In a robot's lift, cranks turn a screw's pull into the rotation of two lever shafts. Each crank sits on a 30 mm shaft that has a flat 13 mm from its axis, and carries at 100 mm radius a 12 mm pin, which turns in a flanged bush of 14 mm outside diameter. The flat's outward normal stands 160 degrees from the line between shaft and pin. Along the shaft there is 9.5 mm between the block that holds the pin and the next link, and two 1 mm bush flanges need part of it, the crank's and the link's. The pin pulls with 0.9 kN, or 1.8 kN when the load stands over one shaft, nearly square to the crank, through 35 degrees of swing. Four per robot, 4,000 a year.

A flat lever does all of this, so I laser cut it from 6 mm S355, which leaves room for both flanges and a running gap on both sides. The hub has a radius of 24 mm and the tip 15 mm, joined by tangents, so the depth follows the bending moment.

Across the middle of the shaft hole, even if the weld to the shaft carried nothing, 1.8 kN x 100 mm over 1,730 mm³ is 104 MPa. Beside the bush, 1.8 kN over two 8 x 6 mm strips is 19 MPa, or 28 MPa over two of 5.3 x 6 mm where the finished bore lies 2.7 mm off the tip's centre.

The hole is D-shaped with 0.2 mm of play, so the shaft's flat sets the angle while the crank is welded on. The 14 mm bore is reamed after that, in a jig, to bring the cranks of a shaft into line. The play at the flat lets the pin end stray up to 2.7 mm each way, and a bore cut at its full 14 mm would leave no stock to correct that. So the laser cuts it to 6 mm only, which leaves 7 - 3 - 2.7 = 1.3 mm to cut even on the near side. After welding an end mill, which doesn't follow the small hole, opens it in the jig on the true centre, and it is then reamed to 14 mm.

The part in build123d (millimetres):

```python
"""Crank."""

import math
from build123d import *

PLATE_T = 6
TAB_PLAY = 0.2
SHAFT_D = 30
CRANK_L = 100
CRANK_ANGLE = 20
CRANK_FLAT = 13
LEVER_HUB_R = 24
LEVER_TIP_R = 15
PIN_PILOT_D = 6  # milled out and reamed to 14 for the pin's bush, in a jig after welding
CUT = Mode.SUBTRACT


def rect(w, h, r=0, at=(0, 0)):
    with BuildSketch() as sketch:
        with Locations(at):
            RectangleRounded(w, h, r) if r else Rectangle(w, h)
    return sketch.face()


def span(x0, x1, y0, y1, r=0):
    return rect(abs(x1 - x0), abs(y1 - y0), r, ((x0 + x1) / 2, (y0 + y1) / 2))


def disc(d, at=(0, 0)):
    with BuildSketch() as sketch:
        with Locations(at):
            Circle(d / 2)
    return sketch.face()


def lever(length, hub_r, tip_r):
    """Two bosses joined by their tangents, along x."""
    a = math.degrees(math.acos((hub_r - tip_r) / length))
    with BuildSketch() as sketch:
        with BuildLine():
            hub = CenterArc((0, 0), hub_r, a, 360 - 2 * a)
            tip = CenterArc((length, 0), tip_r, -a, 2 * a)
            Line(hub @ 1, tip @ 0)
            Line(tip @ 1, hub @ 0)
        make_face()
    return sketch.face()


def pad(sketch, start, end, mode=Mode.ADD, along="z"):
    """Extrudes a sketch into the piece. Its coordinates are (x, y) along z, (x, z) along y and (y, z) along x."""
    plane, way = {"z": (Plane.XY, Vector(0, 0, 1)), "y": (Plane.XZ, Vector(0, 1, 0)), "x": (Plane.YZ, Vector(1, 0, 0))}[along]
    return extrude(Pos(way * min(start, end)) * (plane * sketch), amount=abs(end - start), dir=way, mode=mode)


def drill(d, points, start, end, along="z"):
    for point in points:
        pad(disc(d, point), start, end, CUT, along)


def d_hole(flat, angle):
    """The shaft's section, as a lever that stands at this angle sees it."""
    with BuildSketch() as hole:
        Circle((SHAFT_D + TAB_PLAY) / 2)
        add(Rot(0, 0, -angle) * span(-SHAFT_D, SHAFT_D, flat + TAB_PLAY / 2, SHAFT_D), mode=CUT)
    return hole.face()


with BuildPart() as crank:
    pad(lever(CRANK_L, LEVER_HUB_R, LEVER_TIP_R), 0, PLATE_T)
    pad(d_hole(CRANK_FLAT, CRANK_ANGLE - 90), 0, PLATE_T, CUT)
    drill(PIN_PILOT_D, [(CRANK_L, 0)], 0, PLATE_T)

result = crank.part
```
